A slope mower's rear electrics box needs a front wall and floor that also carry the body's back edge, outdoors, 300 a year. With x rearward from the wall's front face, y from the middle and z up from the floor's underside, they fit between side walls 792 mm apart, reach the box's rear sheet at x 146 and meet the body's underside at z 289, which falls 1.3° rearward, with M6 screws at x −15, y ±120 and ±340. The floor bears 20 kg of batteries, with M6 at x 34, y ±294 and x 124, y ±200 (sliding 3 each way), and M5 at x 101, y 0 and ±324; the wall takes M5 at y ±325, z 27 and 147, M6 at y ±320, z 189 and y ±330, z 247, and 25 mm grommets at y ±362, z 170, 202, 234.

Wall, floor and body support are one sheet with two bends, so the box has no seam along its front lower corner. I use 3 mm S235, laser-cut and bent, then welded between the side walls and powder coated. Every hole is cut in the flat, which holds this many positions without a drilling jig.

The top flange runs 26 mm forward at the body's own 1.3° slope, so the body lies flat on it and the screws at x −15 sit 11 mm from its edge. The floor stops just short of the rear sheet.

Most screws can be reached from one side only, so their holes are sized for pressed-in nuts: 8.7 mm for M6 and 6.4 mm for M5. The battery screws pass through plain 6.6 mm holes. Those at x 124 are slots that give the 3 mm of slide each way. Four 8 mm holes near the rear edge, at x 134, y ±240 and ±375, drain the floor. The foot of the battery stop, which the screws at x 124 hold, reaches x 136 out to y ±220 and would cover 6 mm of a hole nearer the middle, so the inner two stand 16 mm clear of its ends.

The part in CadQuery (millimetres):

```python
"""Bulkhead. Front wall and floor of the rear box; its top flange carries the body.
Drawn in its place on the machine: the brief's x 0 and z 0 lie at x 328 and z 183 here."""

from math import atan2, cos, degrees, radians, sin, tan
import cadquery as cq

SIDES = (-1, 1)
SKIN = 1.5
BOX_T = 2
PLATE = 3
WALL = 4
CLEAR = {3: 3.4, 4: 4.5, 5: 5.5, 6: 6.6, 8: 9, 10: 11, 14: 14.5}  # clearance holes by thread
CLINCH_HOLE = {4: 5.4, 5: 6.4, 6: 8.7}
WALL_Y = 400
INSIDE_Y = WALL_Y - WALL
BUMPER_Z = 193
BULKHEAD_X, FLOOR_Z = 328, 183
BOX_X = BULKHEAD_X + PLATE
DRAINS, DRAIN_D = [(462, y) for y in (-375, -240, 240, 375)], 8  # clear of the battery stop's foot, which reaches y 220 to either side
CURTAINS = ((-486, BUMPER_Z, 1), (458, FLOOR_Z, -1))  # x, z and the way to the screws for the rails of two chain guards; the second rail hangs under this floor
RAIL_SCREW_X, RAIL_SCREW_YS = 29, (-324, 0, 324)
BODY_TOP = (-249, 487)
TOP_SLOPE = -1.3
TOP_SCREW_X = 313
TOP_SCREW_YS = (-340, -120, 120, 340)
TANK_L = 620
STRAP_Z = 430
BOX_REAR_TOP = (463, 428)
BOX_REAR_X = 476
BATTERY_STRAP_X = 362
BATTERY_FOOT_Y = 294
BATTERY_STOP = (452, 200)
STOP_PLAY = 3
PANEL_Y = 330
PANEL_ZS = (358, 440)
DRIVER = (337, 270)
DRIVER_SCREWS = 120
GROMMET_Y, GROMMET_ZS, GROMMET_D = 362, (353, 385, 417), 25


def toward(point, angle, length):
    return point[0] + length * cos(radians(angle)), point[1] + length * sin(radians(angle))


def on_line(point, slope, x):
    return x, point[1] + (x - point[0]) * tan(radians(slope))


def xyz(xz, y):
    return xz[0], y, xz[1]


def top(x, lift=0):
    return x, on_line(BODY_TOP, TOP_SLOPE, x)[1] + lift


def heading(a, b):
    return degrees(atan2(b[1] - a[1], b[0] - a[0]))


BOX_REAR_BOTTOM = (BOX_REAR_X, FLOOR_Z)
BOX_REAR_SLOPE = heading(BOX_REAR_BOTTOM, BOX_REAR_TOP)

RAIL_SCREWS = [(x + way * RAIL_SCREW_X, y) for x, z, way in CURTAINS[1:] for y in RAIL_SCREW_YS]
DRIVER_SCREW_AT = [(s * (DRIVER[0] - 12), DRIVER[1] + k * DRIVER_SCREWS / 2) for s in SIDES for k in SIDES]
PANEL_SCREW_AT = [(s * (PANEL_Y - 10), PANEL_ZS[0] + 14) for s in SIDES]
GROMMET_AT = [(s * GROMMET_Y, z) for s in SIDES for z in GROMMET_ZS]
STRAP_SCREW_AT = [(s * (TANK_L / 2 + 20), STRAP_Z) for s in SIDES]
BATTERY_SCREWS = [(BATTERY_STRAP_X, s * BATTERY_FOOT_Y) for s in SIDES]

# section of the sheet, with sharp corners at the bends
floor_end = toward(BOX_REAR_BOTTOM, BOX_REAR_SLOPE, PLATE)[0] - BOX_T - 0.05
floor_outside = (BULKHEAD_X, FLOOR_Z)
floor_inside = (BOX_X, FLOOR_Z + PLATE)
flange_inside = top(BULKHEAD_X, -SKIN - PLATE)
flange_outside = top(BOX_X, -SKIN - PLATE + PLATE / cos(radians(TOP_SLOPE)))
flange_end = top(TOP_SCREW_X - 11, -SKIN - PLATE)

plate = (
    cq.Workplane("XZ")
    .polyline([
        (floor_end, FLOOR_Z),
        floor_outside,
        flange_inside,
        flange_end,
        toward(flange_end, TOP_SLOPE + 90, PLATE),
        flange_outside,
        floor_inside,
        (floor_end, FLOOR_Z + PLATE),
    ])
    .close()
    .extrude(INSIDE_Y, both=True)
)
for corner, radius in (
    (floor_inside, PLATE),
    (floor_outside, 2 * PLATE),
    (flange_inside, PLATE),
    (flange_outside, 2 * PLATE),
):
    plate = plate.edges(cq.selectors.NearestToPointSelector(xyz(corner, 0))).fillet(radius)

# top flange
slope = radians(TOP_SLOPE)
flange = cq.Plane(
    origin=xyz(top(TOP_SCREW_X), 0),
    xDir=(cos(slope), 0, sin(slope)),
    normal=(-sin(slope), 0, cos(slope)),
)
plate = plate.cut(
    cq.Workplane(flange)
    .pushPoints([(0, y) for y in TOP_SCREW_YS])
    .circle(CLINCH_HOLE[6] / 2)
    .extrude(-2 * PLATE)
)

# floor
floor = cq.Workplane("XY", origin=(0, 0, FLOOR_Z))
for spots, d in ((RAIL_SCREWS, CLINCH_HOLE[5]), (BATTERY_SCREWS, CLEAR[6]), (DRAINS, DRAIN_D)):
    plate = plate.cut(floor.pushPoints(spots).circle(d / 2).extrude(PLATE))
# the battery stop, screwed on here, slides up to the batteries
plate = plate.cut(
    floor.pushPoints([(BATTERY_STOP[0], s * BATTERY_STOP[1]) for s in SIDES])
    .slot2D(2 * STOP_PLAY + CLEAR[6], CLEAR[6])
    .extrude(PLATE)
)

# front wall
wall = cq.Workplane("YZ", origin=(BULKHEAD_X, 0, 0))
for spots, d in ((DRIVER_SCREW_AT, CLINCH_HOLE[5]), (PANEL_SCREW_AT + STRAP_SCREW_AT, CLINCH_HOLE[6]), (GROMMET_AT, GROMMET_D)):
    plate = plate.cut(wall.pushPoints(spots).circle(d / 2).extrude(PLATE))

result = plate
```
